- Holds a camera bar above a seedling tray. The camera guides a gripper to stems a few millimetres thick, so the bar mustn't turn or lean.
- Heights are from the axis of the boom at its foot. All neighbours are 19.05 mm square tubes.
- Boom: level, across the front face, height 0.
- Beam: parallel to the boom, across the rear face, height 47, with one M3 bolt on the mast's axis.
- Camera bar: level, at right angles to the boom, across one side face, axis at height 417.5. The camera hangs 253 mm out along it.
- Bar and camera make a moment of 0.4 N m.
- Humid air; two a year.

Strength is no issue here. In a 19.05 x 1.6 mm tube 0.4 N m makes 0.7 MPa, and the bending between beam and bar moves the camera about 0.1 mm. Play in the joints matters far more.

Each lap has two M4 bolts on a diagonal, 6.4 mm from its centre, in 4.5 mm holes. That is 0.25 mm of play in each tube, so the two can shift 0.5 mm there. This is 4.5 degrees, which is 33 mm at the height of the camera bar if the lap holds the mast alone. So both laps also get two 3.5 mm holes on the other diagonal for spring pins, which leave no play.

The M3 bolt at the beam gives a second hold 47 mm above the first. Bolt holes are opened in the wall on one side to take a sleeve against crushing.

It is sawn from 6063-T6 tube, 436.5 mm long, flush with the boom's underside and the bar's top, then drilled and powder coated.

CAD program (build123d, mm):

```python
"""Mast. The finished part stands on z = 0, 9.525 mm under the boom's axis, with the boom at +x, the beam at -x and the camera bar at -y.
The places below are in the whole machine's coordinates, with z up from the soil."""

import math
from collections import namedtuple
from build123d import *

X = Vector(1, 0, 0)
Y = Vector(0, 1, 0)
Z = Vector(0, 0, 1)
Screws = namedtuple("Screws", "head d length points way grip washers rivet", defaults=[0, (False, False), 0])  # points lie under the heads; a lock nut sits at grip, a rivet nut at rivet
Guide = namedtuple("Guide", "size plane holes")  # the plane lies in the first hole, its x along the rail
GuideSize = namedtuple("GuideSize", "width height pitch end seat block_width block_length block_height hole_x hole_y hole_depth")


def frame_of(line):
    """A tube's own coordinates: z along it from its first end."""
    way = (Vector(line[1]) - Vector(line[0])).normalized()
    return Plane(line[0], Y if abs(way.X) > 0.5 else X, way)


def onto(plane, points, height, head, d, length, grip=0):
    """Screws whose heads bear at that height over the plane, and point into it."""
    return Screws(head, d, length, [plane.from_local_coords((u, v, height)) for u, v in points], -plane.z_dir, grip)


def lap(at, out):
    """Two bolts on the diagonal where two tubes cross; at lies on the axis of the tube under the heads."""
    return onto(Plane(at, z_dir=out), LAP, HALF, "Flange", 4, 45, 2 * TUBE)


def pins(bolts):
    """Two spring pins on the other diagonal of a lap, which keep it square."""
    middle, (d, length) = (bolts.points[0] + bolts.points[1]) / 2, SPRING_PIN
    return Screws("Pin", d, length, [middle + bolts.way.cross(p - middle) - bolts.way * (length / 2 - TUBE) for p in bolts.points], bolts.way)


def rail_screws(guide, holes, length, grip=0):
    seat = guide.size.seat
    return onto(guide.plane, [(k * guide.size.pitch, 0) for k in holes], seat, "Cap", 3, length, grip and grip + seat)


TUBE, WALL = 19.05, 1.6
HALF = TUBE / 2
LAP = [(-4.5, -4.5), (4.5, 4.5)]
SPRING_PIN = (3.5, 40)  # ISO 8752
CLEAR = {2: 2.4, 2.9: 3.4, 3: 3.4, 3.5: 3.5, 4: 4.5, 5: 5.5, 6: 6.6}
CRUSH = {3: (5, 0.8, 5.2), 4: (6.35, 0.9, 6.6), 5: (7.938, 1.2, 8.2)}  # outside, wall and hole of the crush tube round a bolt that goes through a tube
RIVET_NUT = {3: (5.1, 9), 4: (6.1, 10)}  # hole and length
PILOT = 2.3  # for 2.9 tapping screws
MGN12 = GuideSize(12, 8, 25, 10, 3.5, 27, 45.4, 13, 20, 20, 3.5)
HOOP, HOOP_R, BASE_TOP, BEARER_Y = 300, 85, 130, 205
BASE_Z, BASE_UNDER = BASE_TOP - HALF, BASE_TOP - TUBE
FRONT_X, REAR_X, REST_X = -115, 40, 150  # ties between the bearers
TOWER_TOP, MAST_TOP, MAST_Y, REAR_POST_Y = 535, 872, -20, (-160, 20)
TOP_Z, BEAM_Z, BOOM_Z, FEED_Z, RACK_Z = TOWER_TOP - HALF, 492, 445, 380, 271
BEAM_X, BOOM_X, FEED_X, VALVE_X = FRONT_X - TUBE, FRONT_X + TUBE, REAR_X - TUBE, REAR_X + TUBE
CONE_Y = (-600, -460)
RACK_Y, RACK_END, LEG_Y = (TUBE - HOOP, BEARER_Y - TUBE), -511, (-110, -35)
NEAR_BEARER = ((HALF - HOOP, -BEARER_Y, BASE_Z), (HOOP - HALF, -BEARER_Y, BASE_Z))
FAR_BEARER = ((HALF - HOOP, BEARER_Y, BASE_Z), (HOOP - HALF, BEARER_Y, BASE_Z))
FRONT_TIE, MIDDLE_TIE, REAR_TIE = (((x, HALF - BEARER_Y, BASE_Z), (x, BEARER_Y - HALF, BASE_Z)) for x in (FRONT_X, REAR_X, REST_X))
NEAR_POST = ((FRONT_X, -HOOP, BASE_TOP), (FRONT_X, -HOOP, TOWER_TOP))
FAR_POST = ((FRONT_X, BEARER_Y, BASE_TOP), (FRONT_X, BEARER_Y, TOWER_TOP))
CORNER_POST = ((REAR_X, -HOOP, BASE_TOP), (REAR_X, -HOOP, TOWER_TOP))
MIDDLE_POST, REAR_POST = (((REAR_X, y, BASE_TOP), (REAR_X, y, TOWER_TOP)) for y in REAR_POST_Y)
SIDE_BAR = ((FRONT_X - HALF, TUBE - HOOP, TOP_Z), (REAR_X + HALF, TUBE - HOOP, TOP_Z))
VALVE_BAR = ((VALVE_X, -HOOP - HALF, TOP_Z), (VALVE_X, REAR_POST_Y[1] + HALF, TOP_Z))
BEAM = ((BEAM_X, -HOOP - HALF, BEAM_Z), (BEAM_X, BEARER_Y + HALF, BEAM_Z))
BOOM = ((BOOM_X, -632, BOOM_Z), (BOOM_X, BEARER_Y + HALF, BOOM_Z))
FEED_BOOM = ((FEED_X, -625, FEED_Z), (FEED_X, 88, FEED_Z))
UPRIGHTS = [((FRONT_X, y, 16), (FRONT_X, y, BOOM_Z + HALF)) for y in CONE_Y]
MAST = ((FRONT_X, MAST_Y, BOOM_Z - HALF), (FRONT_X, MAST_Y, MAST_TOP))
CAMERA_BAR = ((-385, MAST_Y - TUBE, MAST_TOP - HALF), (FRONT_X + HALF, MAST_Y - TUBE, MAST_TOP - HALF))
RACK_ARMS = [((RACK_END, y, RACK_Z), (FRONT_X + HALF, y, RACK_Z)) for y in RACK_Y]
RACK_TIE = ((-HOOP, RACK_Y[0] - HALF, RACK_Z - TUBE), (-HOOP, RACK_Y[1] + HALF, RACK_Z - TUBE))
RACK_LEGS = [((TUBE - HOOP, y, BASE_UNDER), (TUBE - HOOP, y, RACK_Z - HALF)) for y in LEG_Y]
BOOM_BOLTS = [lap((BOOM_X, y, BOOM_Z), X) for y in (-HOOP, BEARER_Y, MAST_Y, *CONE_Y)]
CAMERA_BAR_BOLTS = lap((FRONT_X, MAST_Y - TUBE, MAST_TOP - HALF), -Y)
MAST_PINS = pins(BOOM_BOLTS[2])
CAMERA_BAR_PINS = pins(CAMERA_BAR_BOLTS)
REST_LEAN = 30
REST_LENGTH = 562
REST = Plane((REST_X, -20, BASE_TOP), X, Z).rotated((-REST_LEAN, 0, 0))
TRAVERSE_GUIDE = Guide(MGN12, Plane((BEAM_X - HALF, MAST_Y - 250, BEAM_Z), Y, -X), 19)
MAST_SCREW = rail_screws(TRAVERSE_GUIDE, (10,), 50, 2 * TUBE)
SWING = Plane((-209, -38, 562), X, Z)  # on the upright axis about which the tube ARM swings
ARM_TUBE = 15.875
ARM_Z = 712
REACH = 279
ARM_AXIS = Plane((SWING.origin.X, SWING.origin.Y, ARM_Z), X, Z)
ARM = (ARM_AXIS.origin - X * (REACH + 33), ARM_AXIS.origin + X * 24)
STRAIGHT = HOOP - HOOP_R
HOOP_SIDES = [*(((-STRAIGHT, y, BASE_Z), (STRAIGHT, y, BASE_Z)) for y in (-HOOP, HOOP)), ((-HOOP, -STRAIGHT, BASE_Z), (-HOOP, STRAIGHT, BASE_Z))]
SQUARE_TUBES = [*HOOP_SIDES, NEAR_BEARER, FAR_BEARER, FRONT_TIE, MIDDLE_TIE, REAR_TIE, NEAR_POST, FAR_POST, CORNER_POST, MIDDLE_POST, REAR_POST, SIDE_BAR, VALVE_BAR,
                BEAM, BOOM, FEED_BOOM, *UPRIGHTS, MAST, CAMERA_BAR, *RACK_ARMS, RACK_TIE, *RACK_LEGS]
HOLLOWS = [*((frame_of(line), TUBE, math.dist(*line)) for line in SQUARE_TUBES), (frame_of(ARM), ARM_TUBE, math.dist(*ARM)), (REST, TUBE, REST_LENGTH)]
CUT, FOOT = Mode.SUBTRACT, (Align.CENTER, Align.CENTER, Align.MIN)


def moved(screws, by):
    turn = Location((0, 0, 0), tuple(by.orientation))
    return screws._replace(points=[(by * Pos(p)).position for p in screws.points], way=(turn * Pos(screws.way)).position)


def drill(frame, *sets, tapped=False):
    """Holes for these screws in a piece whose own coordinates are frame: clearance, or the thread that they go into."""
    for screws in sets:
        own = moved(screws, frame.location.inverse())
        d = CLEAR[own.d] if not tapped else PILOT if own.head == "Tapping" else own.d
        with Locations(*[Plane(p, z_dir=own.way).location for p in own.points]):
            Cylinder(d / 2, own.length + 1.5, align=FOOT, mode=CUT)


def crossings(screws):
    """Where these bolts pass a tube: the mouth in the wall that isn't clamped, facing out, and the tube's depth there."""
    for frame, depth, length in HOLLOWS if screws.head != "Pin" else ():
        for p in screws.points if abs(screws.way.dot(frame.z_dir)) < 0.01 else ():
            along = (frame.origin - p).dot(screws.way)
            middle = p + screws.way * along
            own = frame.to_local_coords(middle)
            if 0 < along < (screws.rivet or screws.length) and 0 < own.Z < length and math.hypot(own.X, own.Y) < HALF - WALL:
                out = screws.way if along > (screws.grip or screws.length) / 2 + 0.1 else -screws.way
                yield Plane(middle + out * depth / 2, z_dir=out), depth


def rivet_seats(screws):
    return [Plane(p + screws.way * screws.rivet, z_dir=-screws.way) for p in screws.points if screws.rivet]


def bolt_holes(frame, *sets):
    """A crush tube goes in through one wall and bears on the other; a rivet nut or a tapping screw takes one wall only."""
    for screws in sets:
        drill(frame, screws._replace(length=screws.rivet or screws.length), tapped=screws.head == "Tapping")
        mouths = [(mouth, CRUSH[screws.d][2]) for mouth, _ in crossings(screws)] + [(seat, RIVET_NUT[screws.d][0]) for seat in rivet_seats(screws)]
        for mouth, d in mouths:
            with Locations(frame.location.inverse() * mouth.offset(-WALL).location):
                Cylinder(d / 2, WALL, align=FOOT, mode=CUT)


def tube(line, *sets, side=TUBE):
    with BuildPart() as part:
        with BuildSketch():
            Rectangle(side, side)
            Rectangle(side - 2 * WALL, side - 2 * WALL, mode=CUT)
        extrude(amount=math.dist(*line))
        bolt_holes(frame_of(line), *sets)
    return part.part


result = tube(MAST, BOOM_BOLTS[2], MAST_PINS, MAST_SCREW, CAMERA_BAR_BOLTS, CAMERA_BAR_PINS)
```
